Needed: 20,000 rear covers a year for a 22 mm motor, each holding the rear bearing and letting ten leads out. Depths count inward from the rear face. The stainless tube, 21 mm inside and 22 mm outside, ends at 1.5 mm. The bearing's outer ring, 8 mm across, lies from 2.1 to 6.1 mm and has to slide; behind it go a spring washer and two shims, 7.9 mm across and 1 mm high together, and round its middle an O-ring of 0.6 mm cord. A circuit board, 20.8 mm outside and 10.8 mm inside, has its back at 5.8 mm; a resin ring on it, 19 mm outside and 11.2 mm inside, reaches to 2 mm. A key 2.2 mm wide, at 9.6 to 10.35 mm radius, reaches to 3 mm. Two grommets for tangential slots of 7.2 x 3.2 mm in a 1.5 mm plate sit at 7.4 mm radius, 45° and 165° anticlockwise from the key, seen from the rear. The spring pushes with 5.5 N, a lead may be pulled with 20 N, and the motor starts at -20 °C.

The tube's 0.5 mm wall can neither hold a thread nor sink a screw's head, so the cover holds by a spigot in the tube. I turn it from 6061 aluminium, spigot and bearing seat in one chucking.

The spigot is 4 mm long. Its notch for the key is 2.8 mm deep and leaves an unbroken ring of 1.2 mm at the root. Only that ring is pressed, at 21.03 mm. The rest, at 20.98 mm, centres the cover and is bonded. Pressing the notched part would push the bearing seat out of round.

The seat is 8.01 mm in a boss of 10.2 mm. At -20 °C aluminium closes on the steel ring by 0.0035 mm and the press takes an estimated 0.005 mm, so of 0.01 mm of play a little is left to slide. The boss ends level with the spigot, so the tube guides the cover before the bearing enters. A groove of 9.08 mm squeezes the O-ring by a tenth. Between boss and spigot a recess clears the resin and leaves the 1.5 mm plate for the grommets.

CAD program (build123d, mm):

```python
"""Rear flange. z = 0 is the motor's rear face; the bearing boss points to +z, into the motor.

STACK_Z, STATOR_END, OUTER_HEAD_END, BOARD_Z, REAR_BEARING_Z and DAMPER_Z count from the motor's mounting face, BODY_L away.
The angles run anticlockwise as seen from the rear, so the sketches take them negative.
"""

from build123d import *

BODY_D = 22
BODY_L = 60
REAR_RIM = 1.5
BOND = 0.02  # play of a bonded seat
SLIDE = 0.01  # play of the rear bearing's outer ring
LEAD_IN = 0.3
TUBE_BORE = 21
BEARING_D = 8
BEARING_W = 4
REAR_BEARING_Z = 53.9
STACK_Z = 10.4
LAMINATION_T = 0.2  # thin strip, for the 1100 Hz of full speed
LAMINATIONS = 178  # a sheet more or less brings the stack within 0.1 of its length
STACK_L = LAMINATIONS * LAMINATION_T
INSULATOR_T = 0.8
STATOR_END = STACK_Z + STACK_L + INSULATOR_T
KEY_ANGLE = 45
KEY_H = 3.8  # it enters the rear flange before the press land grips
KEYWAY_W = 2.5
KEYWAY_THROUGH = 8  # a notch from this radius cuts right through the spigot's wall
KEYWAY_CORNER = 0.5
OUTER_HEAD_L = 4.9
OUTER_HEAD_END = STATOR_END + OUTER_HEAD_L
BOARD_GAP = 1.5  # leaves 0.3 from the board's back to the spigot
BOARD_Z = OUTER_HEAD_END + BOARD_GAP
SPIGOT_L = 4
SPIGOT_D = TUBE_BORE - BOND  # its leading land, which centres it and is bonded
PRESS = 0.03  # interference of its land at the root: H7/s6, 0.014 to 0.048; heat tightens it, and -40 C takes off only 0.008
PRESS_D = TUBE_BORE + PRESS
KEY_END_PLAY = 0.3  # over the tip of the key
SPIGOT_NOTCH_DEPTH = BOARD_Z + KEY_H + KEY_END_PLAY - (BODY_L - REAR_RIM - SPIGOT_L)
PRESS_L = SPIGOT_L - SPIGOT_NOTCH_DEPTH  # only the unbroken ring below the notch is pressed, so the bearing seat stays round
PRESS_RAMP = 0.2
SPIGOT_BORE = 19.4
SPIGOT_END = REAR_RIM + SPIGOT_L
BOSS_D = 10.2  # the boss ends level with the spigot, so the tube centres the flange before the bearing enters
SHIM_T = 0.2  # each is picked from 0.1 to 0.3 to set the wave washer's height
WAVE_HIGH = 0.6  # working height, where it gives 5.5 N
REAR_SEAT_D = BEARING_D + SLIDE
REAR_SEAT_FLOOR = BODY_L - REAR_BEARING_Z - BEARING_W - 2 * SHIM_T - WAVE_HIGH
DAMPER_Z = REAR_BEARING_Z + BEARING_W / 2
DAMPER_GROOVE_D = 9.08  # squeezes the cord by a tenth; greased, it drags 0.7 N against the washer's 5.5
DAMPER_GROOVE_W = 0.9
EXIT_R = 7.4
EXIT_L = 7.2
EXIT_W = 3.2
PHASE_EXIT_ANGLE = 210
SIGNAL_EXIT_ANGLE = 90


def section(points):
    """A half section (radius, z), to be revolved about z."""
    with BuildSketch(Plane.XZ) as half:
        Polygon(*points, align=None)
    return half.sketch


def rims(part, diameter, *heights):
    """The round edges of that diameter at those heights."""
    return [edge for edge in part.edges().filter_by(GeomType.CIRCLE)
            if abs(2 * edge.radius - diameter) < 1e-4 and any(abs(edge.arc_center.Z - z) < 1e-4 for z in heights)]


def keyway(angle, floor=KEYWAY_THROUGH):
    """The outline of a key's notch at that angle, open outward from the radius floor."""
    with BuildSketch() as notch:
        with Locations(Rot(0, 0, angle) * Pos(floor, 0)):
            RectangleRounded(2 * KEYWAY_W, KEYWAY_W, KEYWAY_CORNER, align=(Align.MIN, Align.CENTER))
    return notch.sketch


press_end = REAR_RIM + PRESS_L
with BuildPart() as flange:
    revolve(section([
        (0, 0), (BODY_D / 2, 0), (BODY_D / 2, REAR_RIM), (PRESS_D / 2, REAR_RIM), (PRESS_D / 2, press_end),
        (SPIGOT_D / 2, press_end + PRESS_RAMP), (SPIGOT_D / 2, SPIGOT_END), (SPIGOT_BORE / 2, SPIGOT_END), (SPIGOT_BORE / 2, REAR_RIM),
        (BOSS_D / 2, REAR_RIM), (BOSS_D / 2, SPIGOT_END), (REAR_SEAT_D / 2, SPIGOT_END), (REAR_SEAT_D / 2, REAR_SEAT_FLOOR), (0, REAR_SEAT_FLOOR)]), Axis.Z)
    chamfer(rims(flange, BODY_D, 0) + rims(flange, SPIGOT_D, SPIGOT_END) + rims(flange, REAR_SEAT_D, SPIGOT_END), LEAD_IN)
    with Locations((0, 0, BODY_L - DAMPER_Z)):  # groove of the damping ring
        Cylinder(DAMPER_GROOVE_D / 2, DAMPER_GROOVE_W, mode=Mode.SUBTRACT)
    with BuildSketch():  # lead exits
        with Locations(*[Rot(0, 0, -angle) * Pos(EXIT_R, 0) for angle in (PHASE_EXIT_ANGLE, SIGNAL_EXIT_ANGLE)]):
            SlotOverall(EXIT_L, EXIT_W, rotation=90)
    extrude(amount=REAR_RIM, mode=Mode.SUBTRACT)
    with BuildSketch(Plane.XY.offset(SPIGOT_END)):  # notch for the key
        add(keyway(-KEY_ANGLE))
    extrude(amount=-SPIGOT_NOTCH_DEPTH, mode=Mode.SUBTRACT)

result = flange.part
```
